- The middle part of the wall between a helicopter's fuel tank and its piston engine. It must hold back an engine fire.
- Datum: the drive shaft's axis in the wall's plane.
- The body's section here reaches about 1,030 mm below the datum and 520 above. A 25 mm seal strip follows its edge.
- Frame tubes run past on each side; their inner faces stand 435 mm from the centre. The wall is lowered in between them.
- Side sheets close the rest, from 398 mm outward.
- Eight M5 threaded tabs: 412 mm to each side, at heights −735, −570, −170 and +190.
- Cable plug with a 70 mm neck: 250 right, 110 below.
- M12 fuel union: 330 left, 720 below.
- Two a year; every gram counts.

Fire sets the material. Aluminium melts near 660 °C, well below a fuel flame, so the sheet is stainless 304. Light-aircraft rules accept 0.38 mm of stainless steel as fireproof; 0.4 mm is the next stock sheet and weighs about 4 kg.

The sheet is 866 mm wide, which leaves 2 mm to the tubes on each side as it goes down. It laps the side sheets by 35 mm, and the row of screws at 412 mm clamps both. Top and bottom follow the body's lines 8 mm inside them, so the soft seal and not the metal meets the skin.

It is cut flat by laser with all its holes: eight of 5.5 mm, one of 70 mm for the cable plug, and one of 13.5 mm for the union.

The model, in FreeCAD:

```python
"""Firewall. With its two cheeks and the seal round them, it closes the whole section between the tank and the engine."""

import math
import FreeCAD as App
import Part
from FreeCAD import Vector

CLEAR = {3: 3.4, 4: 4.5, 5: 5.5, 6: 6.6, 8: 9, 10: 11, 12: 13.5, 16: 16.5}
HULL = [  # y, half width, keel, crown, fullness above and below, height of the widest line
    (-2375, 0, 714, 714, 2.3, 2.6, 714),
    (-2335, 162, 634, 790, 2.25, 2.6, 698),
    (-2180, 283, 552, 922, 2.2, 2.7, 680),
    (-1850, 386, 462, 1152, 2.35, 3.1, 690),
    (-1350, 484, 376, 1514, 2.85, 3.9, 795),
    (-750, 558, 338, 1812, 4.0, 4.8, 980),
    (200, 602, 348, 2000, 4.9, 5.4, 1165),
    (800, 572, 462, 1886, 4.7, 5.0, 1180),
    (1400, 462, 690, 1710, 4.2, 4.2, 1215),
    (2200, 292, 925, 1605, 3.5, 3.6, 1280),
    (3000, 192, 1114, 1588, 2.9, 3.0, 1360),
    (3460, 145, 1212, 1590, 2.6, 2.6, 1405),
    (3710, 128, 1218, 1625, 2.4, 2.4, 1435),
    (3960, 122, 1105, 1800, 2.3, 2.4, 1475),
    (4260, 116, 935, 2040, 2.8, 2.7, 1515),
    (4560, 106, 850, 2130, 3.6, 3.0, 1530),
    (4860, 90, 1000, 2045, 4.0, 3.6, 1540),
    (5080, 58, 1235, 1840, 3.6, 3.4, 1540),
    (5145, 27, 1400, 1680, 3.2, 3.1, 1540),
    (5160, 0, 1540, 1540, 3.0, 3.0, 1540),
]
NOSE_Y, END_Y = HULL[0][0], HULL[-1][0]
MAST_TILT = 2
APEX_Z = 1380
DRIVE = App.Placement(Vector(0, 0, APEX_Z), App.Rotation(Vector(1, 0, 0), MAST_TILT))
HOOPS = (-520, 410)
TUBE = (30, 1.5)
FIREWALL_SCREWS = [(x, z) for z in (-735, -570, -170, 190) for x in (-412, 412)]


def drilled(shape, places, d, depth):
    """Holes that start at each place and run along its -z."""
    for place in places:
        shape = shape.cut(Part.makeCylinder(d / 2, depth, Vector(*place) - Vector(0, 0, depth)))
    return shape


def station(y):
    """0 at the nose to pi at the tail: even steps of it crowd toward the round ends."""
    return math.acos(1 - 2 * (y - NOSE_Y) / (END_Y - NOSE_Y))


def battens():
    """The stations, and each column of HULL with the curvatures of the cubic spline through it."""
    knots = [station(row[0]) for row in HULL]
    gaps, columns = [b - a for a, b in zip(knots, knots[1:])], []
    for v in list(zip(*HULL))[1:]:
        bend = [0.0] * len(v)
        for i in list(range(1, len(gaps))) * 30:
            kink = (v[i + 1] - v[i]) / gaps[i] - (v[i] - v[i - 1]) / gaps[i - 1]
            bend[i] = (6 * kink - gaps[i - 1] * bend[i - 1] - gaps[i] * bend[i + 1]) / (2 * (gaps[i - 1] + gaps[i]))
        columns.append((v, bend))
    return knots, columns


KNOTS, COLUMNS = battens()


def hull_row(u):
    k = min(max(sum(knot <= u for knot in KNOTS) - 1, 0), len(KNOTS) - 2)
    gap = KNOTS[k + 1] - KNOTS[k]
    t = (u - KNOTS[k]) / gap
    return [(1 - t) * v[k] + t * v[k + 1] - t * (1 - t) * gap**2 / 6 * ((2 - t) * m[k] + (1 + t) * m[k + 1]) for v, m in COLUMNS]


def hull_line(u, angle):
    """The point at station u; angle runs from -90 at the keel over the left flank to 90 at the crown."""
    half, keel, crown, above, below, widest = hull_row(u)
    s, c = math.sin(math.radians(angle)), math.cos(math.radians(angle))
    full = 2 * (2 ** (0.5 - 2 / (above + below + (above - below) * math.tanh(2 * s))) - 1)
    x, z = c * (1 + full * s * s), s * (1 + full * c * c)
    y = NOSE_Y + (END_Y - NOSE_Y) * (1 - math.cos(u)) / 2
    return Vector(half * x, y, widest + (crown - keel) / 2 * z + ((crown + keel) / 2 - widest) * z * z)


def hull_normal(u, angle):
    here = hull_line(u, angle)
    along = (hull_line(u + 1e-5, angle) - here).normalize()
    around = (hull_line(u, angle + 0.001) - here).normalize()
    return along.cross(around).normalize()


def hull_point(u, angle, out):
    """The point that lies out beyond the lines; away from the tips it keeps its station's y."""
    here = hull_line(u, angle)
    if math.sin(u) < 1e-6:
        return here - Vector(0, out * math.cos(u), 0)
    normal = hull_normal(u, angle)
    across = Vector(normal.x, normal.y * math.exp(-((math.sin(u) / 0.2) ** 2)), normal.z)
    return here + across * (out / across.dot(normal))


def upright(y):
    """Stands a plate drawn in (x, z) up, with its underside at y and its top toward the nose."""
    return App.Placement(Vector(0, y, 0), App.Rotation(Vector(1, 0, 0), 90))


FIREWALL_T, LOOM_PASS, LOOM_HOLE, FUEL_PASS, FIREWALL_LAP, FIREWALL_GAP = 0.4, (-250, -110), 70, (330, -720), (398, 433), 8
FIREWALL = DRIVE * upright(HOOPS[0] - TUBE[0] / 2 - 5)


def firewall_section(out):
    """The hull's section in the firewall's plane, this far outside the lines."""
    rim = []
    for angle in range(0, 360, 5):
        y = FIREWALL.Base.y
        for _ in range(3):
            at = FIREWALL.inverse().multVec(hull_point(station(y), angle, out))
            y += at.z
        rim.append(Vector(at.x, at.y, 0))
    spline = Part.BSplineCurve()
    spline.interpolate(Points=rim, PeriodicFlag=True)
    return Part.Face(Part.Wire([spline.toShape()]))


part = firewall_section(-FIREWALL_GAP).extrude(Vector(0, 0, FIREWALL_T))
part = part.common(Part.makeBox(2 * FIREWALL_LAP[1], 3000, FIREWALL_T, Vector(-FIREWALL_LAP[1], -1500, 0)))
part = drilled(part, [(*p, FIREWALL_T) for p in FIREWALL_SCREWS], CLEAR[5], FIREWALL_T)
part = drilled(part, [(*LOOM_PASS, FIREWALL_T)], LOOM_HOLE, FIREWALL_T)
part = drilled(part, [(*FUEL_PASS, FIREWALL_T)], CLEAR[12], FIREWALL_T)

result = part
Part.show(result)
```
